Smoke from a bee smoker's fire passes through the lid on its way to the spout. Lumps of burning leaf must not follow it. Design the barrier.

- It lies level in the lid on a flat ring seat that begins at radius 50.1 mm. At radius 51.3 mm the seat's edge starts to turn up, and it is rolled over to hold everything on it.
- On top of it lies the flat flange of the spout's cone, 0.38 mm thick, which is clamped in the same roll. Keep the barrier under 0.5 mm thick at its rim.
- The spout's bore is 18.7 mm. Tar narrows openings over a season, so start with at least five times the spout's area.
- Lumps over about 12 mm must be stopped; fine sparks may pass.
- Hot smoke, tar and damp. It is never taken out.
- 30,000 a year are needed.

A flat disc, clamped at its rim, is enough: the rolled edge holds it for good and it needs no fixing of its own. It is 0.38 mm stainless 304, thin enough for the roll, and it doesn't rust under tar.

Its radius is 51.3 mm, out to where the seat turns up, which leaves a rim 1.2 mm wide on the seat.

There are 24 round holes of 10 mm: one in the middle, eight at radius 18 mm and fifteen at 35 mm. They stop the 12 mm lumps and add up to 1,885 mm², 6.8 times the spout's 275 mm², so tar has a lot to close before the smoke is choked. Finer holes would catch more sparks but clog sooner. The narrowest web is 3.8 mm, ten times the thickness, so the disc is pierced and blanked at one stroke.

CAD program (FreeCAD, mm):

```python
"""Spark screen."""

import math

import FreeCAD as App
import Part
from FreeCAD import Vector

SHEET = 0.38  # can and lid
RIM_R = 51.3
SCREEN_HOLE, SCREEN_RINGS = 10, [(0, 1), (18, 8), (35, 15)]


def polar(length, angle):
    a = math.radians(angle)
    return length * math.cos(a), length * math.sin(a)


def ring_holes(rings):
    return [polar(r, 360 * k / n) for r, n in rings for k in range(n)]


holes = [
    Part.makeCylinder(SCREEN_HOLE / 2, SHEET, Vector(x, y, 0))
    for x, y in ring_holes(SCREEN_RINGS)
]
screen = Part.makeCylinder(RIM_R, SHEET).cut(holes)

result = screen
Part.show(result)
```
